- Right-hand end of the machine bay under a kitchen freezer. It carries the insulated cabinet and passes its weight to two casters.
- Datum: the front lower outer corner. The cabinet floor lies 371 mm up. The front sheet and the rear guard are 776 mm apart.
- Caster plates, 102 x 80 mm with M8 holes at 80 x 60, bolt on underneath, centred 69 and 684 mm back and 90 mm inboard. One caster may carry 1.27 kN.
- Two cross rails, 25 mm high, run to the other end of the bay over the casters and share their bolts. They are also spot-welded to this part.
- At the front: an M5 hinge bolt 18 mm inboard and 325 up, and 4.2 mm grille screws 37 inboard, 73 and 245 up.
- At the rear: 4.2 mm guard screws 12 inboard, 30, 180 and 330 up.
- Damp floor, mopping. 3,000 a year.

One folded sheet can be the wall, the front post and the caster seat together. I use 2 mm galvanised DX51D, laser-cut and folded inward on all four edges.

The bottom flange is 140 mm wide, so the whole caster plate sits on it, with 9 mm holes for the M8 bolts. It can't carry the caster alone: 1.27 kN at 90 mm is 114 Nm, far too much for a 2 mm flange. The cross rail on top takes that bending, but not by the bolts alone: the wall presses its edge of the flange down, away from the rail, and 1.27 kN on the 50 mm of flange between wall and caster plate is still 64 Nm. So the rail's feet must also be spot-welded to the flange, as close to the wall as the gun reaches.

The front flange is 45 mm, wide enough for the hinge bolt and the grille screws. The rear one is 22 mm for the guard screws, and the top one is 40 mm, for welding to the cabinet floor. The corners are left open so that each flange folds freely.

The model, in CadQuery:

```python
"""Right base end.

The origin is the middle of the sheet's outer face, not the brief's datum;
+x points to the front, +y outward and +z up.
"""

import cadquery as cq

SKIN = 0.8
HEAVY = 2
PILOT = 3.2
WIDTH = 1372
DEPTH = 778
SKIRT_Z = 120
HALF = WIDTH / 2
DOOR_Z = 499
DOOR_T = 38
PIVOT_Y = HALF - DOOR_T / 2
BOLT_ROWS = (32, 50, 68)
LOWER_Z = DOOR_Z - 14
LOUVRES = 3
LOUVRE_PITCH = 86
CASTER_X = (-70, -685)
CASTER_Y = 595
BASE_Z = 128
CASTER_HOLES = (80, 60)
POST_W = 45
GUARD_H = 360
SIDES = (-1, 1)  # left, right

LENGTH = DEPTH - 2 * SKIN
HEIGHT = DOOR_Z - BASE_Z
BEND = 2 * HEAVY  # outer radius of the folds

# where the middle of the sheet's outer face stands in the cabinet
END_X, END_Y, END_Z = -DEPTH / 2, HALF - SKIN, (BASE_Z + DOOR_Z) / 2


def flange(edge, height, span):
    """A flange folded towards -y at x = edge, with a short lap into the sheet."""
    return (
        cq.Workplane("XY")
        .moveTo(edge - BEND - 1, 0)
        .lineTo(edge - BEND, 0)
        .tangentArcPoint((edge, -BEND), relative=False)
        .lineTo(edge, -height)
        .lineTo(edge - HEAVY, -height)
        .lineTo(edge - HEAVY, -BEND)
        .tangentArcPoint((edge - BEND, -HEAVY), relative=False)
        .lineTo(edge - BEND - 1, -HEAVY)
        .close()
        .extrude(span / 2, both=True)
    )


# sheet with flanges on its +x, +z, -x and -z edges
end = cq.Workplane("XZ").rect(LENGTH - 2 * BEND, HEIGHT - 2 * BEND).extrude(HEAVY)
for i, height in enumerate((POST_W, 40, 22, 140)):
    edge, span = (HEIGHT / 2, LENGTH) if i % 2 else (LENGTH / 2, HEIGHT)
    end = end.union(
        flange(edge, height, span - 2 * BEND).rotate((0, 0, 0), (0, -1, 0), 90 * i)
    )

# caster bolts, through the bottom flange
caster_bolts = [
    (x - END_X + i * CASTER_HOLES[0] / 2, CASTER_Y - END_Y + j * CASTER_HOLES[1] / 2)
    for x in CASTER_X for i in SIDES for j in SIDES
]
end = end.cut(
    cq.Workplane("XY", origin=(0, 0, -HEIGHT / 2))
    .pushPoints(caster_bolts)
    .circle(9 / 2)
    .extrude(2 * HEAVY, both=True)
)

# hinge bolt and grille screws, through the +x flange
front = cq.Workplane("YZ", origin=(LENGTH / 2, 0, 0))
end = end.cut(
    front.pushPoints([(PIVOT_Y - END_Y, LOWER_Z - BOLT_ROWS[0] - END_Z)])
    .circle(5.5 / 2)
    .extrude(2 * HEAVY, both=True)
)
grille_screws = [
    (HALF - 38 - END_Y, SKIRT_Z + i * LOUVRE_PITCH - 5 - END_Z) for i in (1, LOUVRES)
]
end = end.cut(
    front.pushPoints(grille_screws).circle(PILOT / 2).extrude(2 * HEAVY, both=True)
)

# guard screws, through the -x flange
guard_screws = [
    (HALF - 13 - END_Y, BASE_Z + GUARD_H / 2 + z - END_Z) for z in (-150, 0, 150)
]
end = end.cut(
    cq.Workplane("YZ", origin=(-LENGTH / 2, 0, 0))
    .pushPoints(guard_screws)
    .circle(PILOT / 2)
    .extrude(2 * HEAVY, both=True)
)

result = end
```
